- This part closes the inner groove of a crossed roller bearing from below. The rollers are laid on it first.
- z = 0 is the roller plane, where the upper race half rests on it: bore 23.0 mm, eight M1.6 threads on a 25.6 mm circle.
- Rollers: 62 of 1.5 × 1.45 mm on a 30.2 mm pitch circle, alternately at 45°.
- Load: a 3 N m tilting moment, which gives 18 N on the worst roller and a peak of 4.2 N per mm of pitch circle along the axis.
- A gear with tips of 20.6 mm must pass through the middle at assembly.
- Another spigot fills the upper half's bore from z = 2.4 upward.
- Below, a thin diaphragm lies at z = -2.5 and can rise by 0.25 mm. Nothing may touch it.
- The outer race's bore is 30.4 mm.
- Runs in grease. Yearly need: 5,000.

The rollers need a hard track, so this is 100Cr6 at 60 HRC, turned from tube and drilled soft. Its 45° flank, the split face and the spigot are ground as one profile, which keeps the two halves of the groove in line.

The spigot is 22.995 mm across and 2.0 mm high, 0.4 mm short of the one above it. The 21.4 mm bore gives the passing teeth 0.4 mm all round and leaves the spigot a wall of 0.8 mm.

The body is 2.2 mm high, 0.05 mm clear of the diaphragm at its highest. Screw heads must therefore be sunk: flat counterbores of 3.1 × 0.6 mm take low heads of 0.5 mm and leave 1.6 mm to clamp. Per screw, tilt pulls with 50 N, 2.2 mm outside the middle of the 2.3 mm split face. At its outer edge that counts as 50 × (1 + 6 × 2.2 / 2.3) = 337 N, under the 370 N that a screw's 500 N gives there.

The part in FreeCAD (millimetres):

```python
"""Rear race. Lower half of the inner race: the rollers are laid on its flank before the inner ring closes the vee, so the track has no seam.
Here z = 0 is the rear face, and the roller plane is at z = 2.2. DIAPHRAGM_TOP, REAR_Z and RACE_Z are counted from 2.6 below the rear face."""

import math
import FreeCAD as App
import Part
from FreeCAD import Vector

LEAD = 0.3  # chamfer on the rear outside edge and the end of the spigot
BREAK = 0.15  # chamfer on hole mouths and small edges
PILOT_PLAY = 0.005  # on the diameter of the spigot, which is ground in one profile with the flank and the split face
M1_6_CLEAR = 1.8
RIM_H = 1.5
RIM_SPIGOT_H = 0.8
DIAPHRAGM_TOP = RIM_H + RIM_SPIGOT_H
ROLLER_D = 1.5
RACE_D = 30.2
RACE_Z = 4.8
RACE_GAP = 0.2  # between the lands of the two rings
VEE = ROLLER_D / math.sqrt(2)  # from the pitch circle to the bottom of a vee
FLANK = VEE - RACE_GAP / 2  # from the bottom of a vee to its land
SPLINE_HOLE_ANGLE = 22.5
INNER_D = RACE_D - RACE_GAP
INNER_BORE = 23.0  # of the upper half; takes this part's spigot and the one above it
DIAPHRAGM_ROOM = 0.3  # the diaphragm can rise by 0.25
REAR_Z = DIAPHRAGM_TOP + DIAPHRAGM_ROOM
REAR_H = RACE_Z - REAR_Z
REAR_BORE, REAR_SPIGOT_H = 21.4, 2.0  # the gear's teeth pass through the bore at assembly
RACE_SCREWS, RACE_SCREW_PCD = 8, 25.6
RACE_SCREW_ANGLE = SPLINE_HOLE_ANGLE / 2
LOW_SEAT_D, LOW_SEAT_H = 3.1, 0.6  # flat counterbores, so that the spigots alone do the centring

r, bore, spigot, top = INNER_D / 2, REAR_BORE / 2, (INNER_BORE - PILOT_PLAY) / 2, REAR_H + REAR_SPIGOT_H
points = [(bore + BREAK, 0), (r - LEAD, 0), (r, LEAD), (r, REAR_H - FLANK), (r - FLANK, REAR_H), (spigot, REAR_H),
          (spigot, top - LEAD), (spigot - LEAD, top), (bore + BREAK, top), (bore, top - BREAK), (bore, BREAK)]
profile = Part.makePolygon([Vector(x, 0, z) for x, z in points + points[:1]])
race = Part.Face(profile).revolve(Vector(0, 0, 0), Vector(0, 0, 1), 360)

for i in range(RACE_SCREWS):
    angle = math.radians(RACE_SCREW_ANGLE + i * 360 / RACE_SCREWS)
    pos = Vector(RACE_SCREW_PCD / 2 * math.cos(angle), RACE_SCREW_PCD / 2 * math.sin(angle), 0)
    race = race.cut(Part.makeCylinder(M1_6_CLEAR / 2, top, pos))
    race = race.cut(Part.makeCylinder(LOW_SEAT_D / 2, LOW_SEAT_H, pos))

result = race
Part.show(result)
```
